This is the inner magnetic path of a sliding piston in an air-operated gripper. It leads flux from a ring magnet into a fixed steel pole. Heights are from the magnet's rear end, forward positive.
- Magnet: six bonded arcs, 19 mm inside diameter, from 0 to 18.5. An aluminium end ring covers them from there to 19, where the core ends too.
- Fixed pole, with the piston forward: 16 mm diameter, its end at 12, widening to 18 mm at 19.5. The piston may wander 0.4 mm sideways.
- Damper: 10 mm diameter, 4 mm high, with a 10.8 x 1 mm bead at its foot; its top meets the pole at 12. Steel must stay 1.5 mm from the pole's end.
- Seal holder behind: seat at 0, socket 8 mm wide and 4 mm deep, with an 8 x 1.5 O-ring round its mouth.
- An M5 screw from behind reaches 3.5.
- Thrust 483 N either way; no air may leak through.
- 2,000 a year.

Flux and a strong thread both ask for steel, and every feature is round, so the core is turned from free-cutting bar and nickel plated.

The outside is 18.9 mm, which leaves 0.1 mm on the diameter for adhesive. A recess 17 mm wide goes over the pole with 0.5 mm a side, just more than the piston's wander. It is 8.5 mm deep in a 19 mm core, so its floor lies at 10.5, 1.5 mm from the pole, and its rim stops 0.5 mm short of the wider part. The wall round it is 0.95 mm.

The damper's pocket goes down to 8, with an undercut for the bead. The screw's drilling comes up to 6.1 at full width, and the drill's 118° point, which the model leaves out, goes 1.3 mm further. The 0.6 mm of steel left at the middle still keeps the air from leaking through along the thread.

Behind, a 7.92 mm spigot centres the core in the holder. It is 3.5 mm long and ends 0.5 mm clear of the socket's floor, so that the core seats on its shoulder and closes the O-ring's gland.

The model, in CadQuery:

```python
"""Core."""

import cadquery as cq

EDGE = 0.3  # edge break and small lead-in
PILOT_PLAY = 0.08  # off the diameter of each spigot, with room for the coats
BOND_PLAY = 0.1  # off the diameter, for the adhesive
PITCH = {4: 0.7, 5: 0.8}  # ISO 261 coarse threads
CENTRE_POLE_D = 16  # thick enough to take the flux with little pull on the piston
POLE_GAP = 0.5  # a side, between the piston and each pole
MAGNET_INNER = 19
MAGNET_LENGTH = 18.5
END_RING_THICKNESS = 0.5
CORE_RECESS_DEPTH = 8.5
CORE_SPIGOT_D = 8
CORE_SPIGOT_LENGTH = 3.5  # ends clear of the socket's floor: the core seats on its shoulder and shuts the gland
CORE_THREAD = 5
CORE_THREAD_DEPTH = 8.3
CORE_DRILL_DEPTH = 9.6
REAR_BEAD_HEIGHT = 1
CENTRE_DAMPER_D = 10
CENTRE_DAMPER_HEIGHT = 4
CENTRE_DAMPER_PROUD = 1.5  # keeps the core's floor so far from the pole that 2 bar pulls it away
CENTRE_BEAD_D = 10.8
CENTRE_BEAD_HEIGHT = REAR_BEAD_HEIGHT
CORE_D = MAGNET_INNER - BOND_PLAY
CORE_RECESS_D = CENTRE_POLE_D + 2 * POLE_GAP
CORE_LENGTH = MAGNET_LENGTH + END_RING_THICKNESS
CORE_FLOOR = CORE_LENGTH - CORE_RECESS_DEPTH
CENTRE_DAMPER_SEAT = CORE_FLOOR + CENTRE_DAMPER_PROUD - CENTRE_DAMPER_HEIGHT


def disc(diameter, height, z=0):
    """Disc on the axis, from height z."""
    return cq.Workplane("XY", origin=(0, 0, z)).circle(diameter / 2).extrude(height)


def rims(body, *places):
    """The round edges at each (diameter, height)."""
    circles = body.edges("%CIRCLE").vals()
    return [e for e in circles for d, z in places if abs(2 * e.radius() - d) < 1e-4 and abs(e.Center().z - z) < 1e-4]


core = (
    disc(CORE_D, CORE_LENGTH)
    .union(disc(CORE_SPIGOT_D - PILOT_PLAY, -CORE_SPIGOT_LENGTH))
    .cut(disc(CORE_RECESS_D, CORE_RECESS_DEPTH, CORE_FLOOR))  # nests over the centre pole
    .cut(disc(CENTRE_DAMPER_D, CENTRE_DAMPER_HEIGHT, CENTRE_DAMPER_SEAT))
    .cut(disc(CENTRE_BEAD_D, CENTRE_BEAD_HEIGHT, CENTRE_DAMPER_SEAT))
)
core = core.newObject(
    rims(core, (CORE_D, 0), (CORE_D, CORE_LENGTH), (CORE_SPIGOT_D - PILOT_PLAY, -CORE_SPIGOT_LENGTH))
).chamfer(EDGE)
core = core.newObject(rims(core, (CORE_RECESS_D, CORE_LENGTH), (CENTRE_DAMPER_D, CORE_FLOOR))).chamfer(EDGE)
core = (
    core.faces("<Z").workplane(origin=(0, 0, 0))
    .cskHole(CORE_THREAD, CORE_THREAD + 2 * EDGE, 90, CORE_THREAD_DEPTH)
    .faces("<Z").workplane(origin=(0, 0, 0))
    .hole(CORE_THREAD - PITCH[CORE_THREAD], CORE_DRILL_DEPTH)
)

result = core
```
